- Fixed axle on which a robot's forearm turns.
- Datum: a floor in the upper arm, with a 22 mm register 1.7 mm deep and four countersunk M4 holes on a 42 mm circle.
- Two bearings, 25 x 37 x 7 mm, start at heights 6 and 25; inner rings are 28.9 mm outside, with a 12 mm spacer between them. The pair may be 0.5 mm narrower.
- A collar clamps the inner rings from above, with four M3 screws on an 18.5 mm circle. Its 25 mm recess is 4.3 mm deep.
- Inside, a 13.96 mm seal sleeve enters from below to height 17. A 9.85 mm liner for tube and wires comes down to height 25.
- The forearm is built on the post first. The post's foot then passes down through a belt loop 52.5 mm wide.
- Tilting: 0.5 kg at 455 mm, and an estimated 2 kg within 200 mm, make 6 N m. Belt pull: 180 N at height 11.5.
- Cleanroom air; 300 a year.

Bearings set the outside and the vacuum line sets the inside, so the post is a thick tube on a flange. I turn it from 303 stainless. It is nearly three times as stiff as aluminium at the same 25 mm, and needs no coating on the journal.

The flange is 52 mm across, the most that passes the belt loop. Tilting and belt pull, 6 + 180 x 0.0115 = 8 N m, put at most 4 x 8 / (4 x 0.042) = 190 N on one of its four M4 threads. A 1.5 mm spigot centres it.

A shoulder of 28.5 mm, 1 mm above the flange, carries only the lower bearing's inner ring. Journal and shoulder are cut in one chucking, so the bearings sit square.

The bore is 14 mm for the seal sleeve, but narrows to 10 mm over the top 9.5 mm. At 14 mm, only 0.75 mm would be left beside the M3 threads; now it is 2.75 mm.

The post ends 0.8 mm short of the floor of the collar's recess, so a pair that is 0.5 mm narrow is still clamped.

CAD program (build123d, mm):

```python
"""Elbow post. The forearm is built and its belt tensioned on it; then it is screwed into the upper arm from below."""

import math
from build123d import *

UP = (0, 0, 1)
RIGHT = (1, 0, 0)
PITCH = {3: 0.5, 4: 0.7, 5: 0.8, 6: 1.0, 8: 1.25, 30: 1.5}  # metric threads, coarse up to M8
SLIP = 0.04
LEAD_IN = 0.4


def polar(r, degrees, centre=(0, 0)):
    return centre[0] + r * math.cos(math.radians(degrees)), centre[1] + r * math.sin(math.radians(degrees))


def circle_of(d, count, start=0, centre=(0, 0)):
    return [polar(d / 2, start + 360 * k / count, centre) for k in range(count)]


COLUMN_TOP = 768
ADAPTER_T = 6
ARM_Z = COLUMN_TOP + ADAPTER_T
ELBOW_FLOOR = 12
JOINT_BEARING = (25, 37, 7)
JOINT_SHOULDER = 28.5
POST_BORE, POST_NECK, POST_HEAD, POST_SCREWS = 14, 10, 9.5, circle_of(18.5, 4, 45)
ELBOW_POST_Z = ARM_Z + ELBOW_FLOOR
ELBOW_FLANGE, ELBOW_SPIGOT, ELBOW_POST_SCREWS, ELBOW_POST_H = (52, 5), (22, 1.5), circle_of(42, 4, 45), 35.5  # the flange passes through the belt's loop
ELBOW_BEARING_Z = (792, 811)
LOW, HIGH = (Align.CENTER, Align.CENTER, Align.MIN), (Align.CENTER, Align.CENTER, Align.MAX)
CUT = Mode.SUBTRACT


def facing(point, way):
    """A place whose z axis looks along way."""
    return Location(Plane(origin=point, x_dir=RIGHT if abs(way[2]) == 1 else Vector(UP).cross(Vector(way)), z_dir=way))


def on_z(points, z, way=UP, about=(0, 0)):
    return [facing((x + about[0], y + about[1], z), way) for x, y in points]


def disc(d, z0, z1, at=((0, 0),), mode=Mode.ADD):
    with Locations(*on_z(at, z0)):
        Cylinder(d / 2, z1 - z0, align=LOW, mode=mode)


def bore(d, z0, z1, at=((0, 0),)):
    disc(d, z0, z1, at, CUT)


def drill(places, d, depth):
    with Locations(*places):
        Cylinder(d / 2, depth, align=HIGH, mode=CUT)


def tap(places, m, depth):
    """A blind thread, with its core hole three pitches deeper."""
    drill(places, m, depth)
    drill(places, m - PITCH[m], depth + 3 * PITCH[m])


def break_rims(part, rims, size=LEAD_IN, about=(0, 0)):
    """Chamfers the round edges about an upright axis that are given as (diameter, height)."""
    rounds = part.edges().filter_by(GeomType.CIRCLE)
    chamfer([e for e in rounds for d, z in rims if abs(2 * e.radius - d) < 0.15 and (e.arc_center - Vector(*about, z)).length < 0.01], size)


def joint_post(flange, shoulder, height):
    with BuildPart() as post:
        disc(flange[0], 0, flange[1])
        disc(JOINT_SHOULDER, 0, shoulder)
        disc(JOINT_BEARING[0], 0, height)
        bore(POST_BORE, 0, height - POST_HEAD)
        bore(POST_NECK, 0, height)
        break_rims(post, [(JOINT_BEARING[0], height), (POST_NECK, height - POST_HEAD)])
        tap(on_z(POST_SCREWS, height), 3, 6)
    return post.part


d, depth = ELBOW_SPIGOT
with BuildPart() as post:
    add(joint_post(ELBOW_FLANGE, ELBOW_BEARING_Z[0] - ELBOW_POST_Z, ELBOW_POST_H))
    disc(d - SLIP, -depth, 0)
    bore(POST_BORE, -depth, 0)
    break_rims(post, [(d, -depth), (POST_BORE, -depth)])
    bore(4, 0, ELBOW_FLANGE[1], ELBOW_POST_SCREWS)

result = post.part
```
